- Carries three storage bays of a bench-top warehouse model, and hides the switches under them from the front.
- Datum: middle of the top face, in the plane of the posts' front faces; y to the rear.
- Two 20 x 20 posts at x ±117.5, with an upright slot for M5 nuts in their front faces; 215 mm clear between them. Nothing supports the rear.
- A bay plate, 212 x 71, lies on top: M3 screws at y 10 (x 0, ±99) and y 65 (x ±35, ±99).
- Bays at x 0 and ±70, y 35. At each, a switch lever 5 mm wide comes up from below, and stays within 8.5 mm either side of the bay's centre, free or pressed.
- Switches and their bar hang down to 27 mm below the top.
- Worst load: a stray gripper presses down with 81 N, as far out as x ±102 and 68 mm behind the posts' front.
- 300 a year.

The shelf hangs from its front edge alone, so the front has to take the twist. I fold one 2 mm sheet into a 73 mm deep top and a 30 mm lip, which also covers the switches. The lip runs on as an ear in front of each post, with one 5.5 mm hole. The top is 214 wide and sits between the posts with 0.5 mm at each side.

Relief notches beside the bend leave 23 mm of lip. With the load at one end, the nearer ear takes 0.93 x 81 x 68 = 5100 N mm, about 180 MPa in shear. S355 yields at some 205 in shear; mild sheet, which may yield at 140 in tension, would stay twisted.

Laser cutting makes the screw holes and three 20 x 8 lever slots in the flat. The inner bend radius is 3 mm.

The model, in OpenSCAD:

```openscad
// Shelf.

$fn = 96;

CLEAR_3 = 3.4;
CLEAR_5 = 5.5;
CELL = 20;
POST_SPAN = 235;
SHELF_W = 214;
SHELF_D = 71;
SHELF_H = 30;
SHELF_R = 4;
SHELF_T = 2;  // shelves, S355
SHELF_BEND = 3;
BAY_PITCH = 70;
BAY_Y = 35;
BAYS = [-BAY_PITCH, 0, BAY_PITCH];
FRONT_SCREWS = [for (x = [-99, 0, 99]) [x, 10]];
REAR_SCREWS = [for (x = [-99, -35, 35, 99]) [x, 65]];
LEVER_SLOT = [0.5, 20, 8];  // place, length, width
ear_top = -SHELF_T - SHELF_BEND;
eps = 0.01;

function arc(centre, r, from, to, steps = 24) =
    [for (i = [0:steps])
        let (a = from + (to - from) * i / steps)
        centre + r * [cos(a), sin(a)]];

module rounded_rectangle(size, r) {
    offset(r = r)
        square([size[0] - 2 * r, size[1] - 2 * r], center = true);
}

// The section of the bent sheet: the top and the front flange.
module folded() {
    centre = [SHELF_BEND, ear_top];
    polygon(concat(
        [[SHELF_D, 0]],
        arc(centre, SHELF_BEND + SHELF_T, 90, 180),
        [[-SHELF_T, -SHELF_H], [0, -SHELF_H]],
        arc(centre, SHELF_BEND, 180, 90),
        [[SHELF_D, -SHELF_T]]
    ));
}

// The front flange with its ears, relieved beside the bend.
module front() {
    difference() {
        translate([0, (-1 - SHELF_H) / 2])
            rounded_rectangle([POST_SPAN + CELL, SHELF_H - 1], SHELF_R);
        square([SHELF_W, -2 * ear_top], center = true);
        for (s = [-1, 1])
            translate([s * (SHELF_W + SHELF_T) / 2, 0])
                hull()
                    for (y = [ear_top - SHELF_T / 2, -ear_top + SHELF_T / 2])
                        translate([0, y])
                            circle(d = SHELF_T);
    }
}

// Origin: middle of the top, in the plane of the posts' front faces.
module shelf() {
    difference() {
        union() {
            rotate([90, 0, 90])
                linear_extrude(SHELF_W, center = true)
                    folded();
            rotate([90, 0, 0])
                linear_extrude(SHELF_T)
                    front();
        }

        for (s = [-1, 1])
            translate([s * POST_SPAN / 2, eps, -SHELF_H / 2])
                rotate([90, 0, 0])
                    cylinder(d = CLEAR_5, h = SHELF_T + 2 * eps);

        for (p = concat(FRONT_SCREWS, REAR_SCREWS))
            translate([p[0], p[1], -SHELF_T - eps])
                cylinder(d = CLEAR_3, h = SHELF_T + 2 * eps);

        for (x = BAYS)
            translate([x + LEVER_SLOT[0], BAY_Y, -SHELF_T - eps])
                linear_extrude(SHELF_T + 2 * eps)
                    rounded_rectangle([LEVER_SLOT[1], LEVER_SLOT[2]], 1.5);
    }
}

shelf();
```
